Please design a ratchet spool for a cord lock, 800 a year. It winds 103 mm of 0.5 mm braid and holds it against 14 N, or 50 N at proof, in steps of at most 1.5 mm of cord. It runs greased on a fixed 3.45 mm shaft, in a lane 5.3 mm long and 13.1 mm across; four such lanes lie in a row with loose spacers between them, and share 0.3 mm of end float on top of that length. Measure from the shaft's axis and one end of the lane. A steel pawl, 2.5 mm thick with a nose of 0.15 mm radius, is centred 1.35 mm from that end. Seated, its nose reaches in to 5.6 mm from the axis, 56° round from its pivot, which lies 8.8 mm out; it lets go under load, and the load should draw it in, not out. A flat take-up spring, 1.9 mm wide and 7.2 mm across half wound, with a 0.96 mm eye at its outer end, has to fit in the same lane. Sweat gets in.

As the pawl lets go, its nose bears on an edge of 0.15 mm radius. At 50 N the tooth takes 50 × 3.75 / 5.9 = 32 N, or 12.8 N/mm, and the contact reaches √(12.8 × 110,000 / (π × 0.15)) = 1,730 MPa. Soft stainless would dent, so this is 420 at 50 HRC.

The wheel is 12.5 mm across and 2.7 thick. Its 20 teeth step the cord by 1.2 mm on a 7 mm drum, which takes 4.4 turns. The tooth faces are undercut by 10°, so load pulls the pawl in, and the gullets are rounded to 0.5 mm.

To save length the spring sits inside the wheel, in a barrel 8.4 mm across and 2.1 deep; the hole for its eye lies under a tooth, where the rim is thickest. A 0.7 mm hole across the drum, past the bore, takes the knotted cord. A 10 mm flange keeps the turns on.

Teeth, bore and barrel are milled in one set-up, then the drum is turned. After hardening, bore and length are ground.

The model, in CadQuery:

```python
"""Spool. A hardened ratchet wheel with the take-up spring in its barrel, and beside it the cord's drum."""

import math
import cadquery as cq

WHEEL, WHEEL_THICK, TEETH = 12.5, 2.7, 20  # a click for each 1.2 mm of cord
TOOTH_DEPTH, TOOTH_LAND, TOOTH_HOOK, GULLET = 1.25, 0.25, 10, 0.5  # hook: degrees by which a tooth's face is undercut
DRUM, DRUM_WIDTH, FLANGE, FLANGE_THICK = 7, 2, 10, 0.6
SPOOL_BORE, BARREL, BARREL_DEPTH = 3.5, 8.4, 2.1
HOOK_HOLE, HOOK_RADIUS, HOOK_ANGLE = 1, 4.4, -5  # for the spring's eye, under a tooth
KNOT_HOLE, KNOT_OFFSET = 0.7, 2.55  # across the drum, past the bore


def spot(angle, x, y=0.0):
    """The point (x, y), turned about the axis by an angle in degrees."""
    a = math.radians(angle)
    return x * math.cos(a) - y * math.sin(a), x * math.sin(a) + y * math.cos(a)


def tooth_corners():
    """One tooth as x, y: its tip, the gullet under its hooked face, and the start of the next one's land."""
    # laid out with x running out along the face
    tip, land = (cq.Vector(*spot(angle - TOOTH_HOOK, WHEEL / 2)) for angle in (0, 360 / TEETH - math.degrees(2 * TOOTH_LAND / WHEEL)))
    gullet = cq.Vector(math.sqrt((WHEEL / 2 - TOOTH_DEPTH + GULLET) ** 2 - (tip.y + GULLET) ** 2), tip.y + GULLET)
    back = math.atan2(land.x - gullet.x, land.y - gullet.y) + math.asin(GULLET / (land - gullet).Length)
    corner = cq.Vector(land.x - (land.y - tip.y) * math.tan(back), tip.y)
    return [spot(TOOTH_HOOK, at.x, at.y) for at in (tip, corner, land)]


def wheel_outline():
    return [spot(360 * k / TEETH, x, y) for k in range(TEETH) for x, y in tooth_corners()]


wheel = (
    cq.Workplane("XY")
    .polyline(wheel_outline())
    .close()
    .extrude(WHEEL_THICK)
    .edges("|Z")
    .filter(lambda e: math.hypot(e.Center().x, e.Center().y) < WHEEL / 2 - TOOTH_DEPTH)
    .fillet(GULLET)
)

drum = cq.Workplane("XY", origin=(0, 0, WHEEL_THICK)).circle(DRUM / 2).extrude(DRUM_WIDTH)
flange = cq.Workplane("XY", origin=(0, 0, WHEEL_THICK + DRUM_WIDTH)).circle(FLANGE / 2).extrude(FLANGE_THICK)

bore = cq.Workplane("XY").circle(SPOOL_BORE / 2).extrude(WHEEL_THICK + DRUM_WIDTH + FLANGE_THICK)
barrel = cq.Workplane("XY").circle(BARREL / 2).extrude(BARREL_DEPTH)
hook_hole = cq.Workplane("XY").center(*spot(HOOK_ANGLE, HOOK_RADIUS)).circle(HOOK_HOLE / 2).extrude(BARREL_DEPTH)
knot_hole = (
    cq.Workplane("XZ", origin=(KNOT_OFFSET, 0, WHEEL_THICK + DRUM_WIDTH / 2))
    .circle(KNOT_HOLE / 2)
    .extrude(DRUM / 2, both=True)
)

result = wheel.union(drum).union(flange).cut(bore).cut(barrel).cut(hook_hole).cut(knot_hole)
```
